We need the piece that holds the bearings in a drone's motor from below, and also carries the angle sensor's board. Four motors per aircraft, 240 pieces a year.

Datum: the lower face of the bearing housing, on the shaft's axis, depths in mm. The housing's bore is 68, and the lower bearing's outer ring, 54 inside, ends 15 up the bore. A locknut 58 across turns inside that space. The housing has four M4 threads on a 78 circle, at 22.5° and every 90° on. Motor cables pass outside a radius of 45.

A magnet in the shaft's end finishes 2.5 below the datum. The sensor board, 86 x 30 with two M3 screws 76 apart, must lie flat with its face 2.5 to 3 from the magnet. The rotor's thrust goes up into a solid shoulder, so this piece only clamps the outer rings and holds the parked rotor, under 100 N.

The load is small but the lengths matter, so this is a turned ring in 6061, made from tube.

A spigot of 67.9 mm enters the housing and presses on the bearing's outer ring. It is 15.4 mm long against a recess of 15, so with bearings of full width it touches while the flange still stands 0.4 mm off the housing. The four screws therefore clamp the rings and not just the flange. Two bearings stand between the shoulder and this piece, and each may be up to 0.12 mm narrow. Together that is 0.24 mm, so with a spigot of 15.2 mm the flange could seat first and leave the rings 0.04 mm loose. At 15.4 mm the flange stands 0.16 to 0.4 mm off the housing, and the board 2.66 to 2.9 mm from the magnet. The bore is 62 mm, which gives the turning locknut 2 mm all round.

The flange is 88 mm across, inside the cables' 45 mm radius, and 5 mm thick. With the full 0.4 mm gap, the board's face comes 5.4 mm below the housing, and so 2.9 mm from the magnet. The two M3 threads for the board lie at 67.5° and 247.5°, midway between clamp screws, so neither gets in the other's way.

The model, in build123d:

```python
"""Retainer. Clamps the outer rings and carries the encoder board.
RETAINER_GAP keeps its flange off the housing, even on narrow bearings.
z points up into the housing, whose lower face, the datum, is at z = -46"""

import math
from build123d import *

def sin(degrees):
    return math.sin(math.radians(degrees))


def cos(degrees):
    return math.cos(math.radians(degrees))


MOUNT_SCREWS = 8
BORE_D = 68
LOWER_BEARING = -31
COLLAR_D = 88
CARRIER_FOOT = -46
RETAINER_PCD = 78
RETAINER_FLANGE = 5
ENCODER_SCREWS = 76
ENCODER_TURN = 67.5
RETAINER_GAP = 0.4  # on bearings of full width; two narrow ones take up to 0.24 of it
RETAINER_FOOT = CARRIER_FOOT - RETAINER_GAP - RETAINER_FLANGE


def ring_of(count, radius, first=0):
    return [(radius * cos(first + 360 * k / count), radius * sin(first + 360 * k / count)) for k in range(count)]


CLEARANCE = {3: 3.4, 4: 4.5, 5: 5.5, 6: 6.6, 8: 9}


def turned(profile):
    """A profile of r, z points, revolved about z."""
    with BuildPart() as piece:
        with BuildSketch(Plane.XZ):
            Polygon(*profile, align=None)
        revolve(axis=Axis.Z)
    return piece.part


def retainer_screws():
    return ring_of(4, RETAINER_PCD / 2, 180 / MOUNT_SCREWS)


def retainer_profile():
    r, foot, top = BORE_D / 2 - 0.05, RETAINER_FOOT, CARRIER_FOOT - RETAINER_GAP
    return [(31, foot), (COLLAR_D / 2 - 0.5, foot), (COLLAR_D / 2, foot + 0.5), (COLLAR_D / 2, top), (r, top), (r, LOWER_BEARING - 0.6), (r - 0.6, LOWER_BEARING), (31, LOWER_BEARING)]


def encoder_screws():
    return ring_of(2, ENCODER_SCREWS / 2, ENCODER_TURN)


with BuildPart() as retainer:
    add(turned(retainer_profile()))
    with Locations(*retainer_screws()):
        Hole(CLEARANCE[4] / 2)
    with Locations(*encoder_screws()):
        Hole(1.5)

result = retainer.part
```
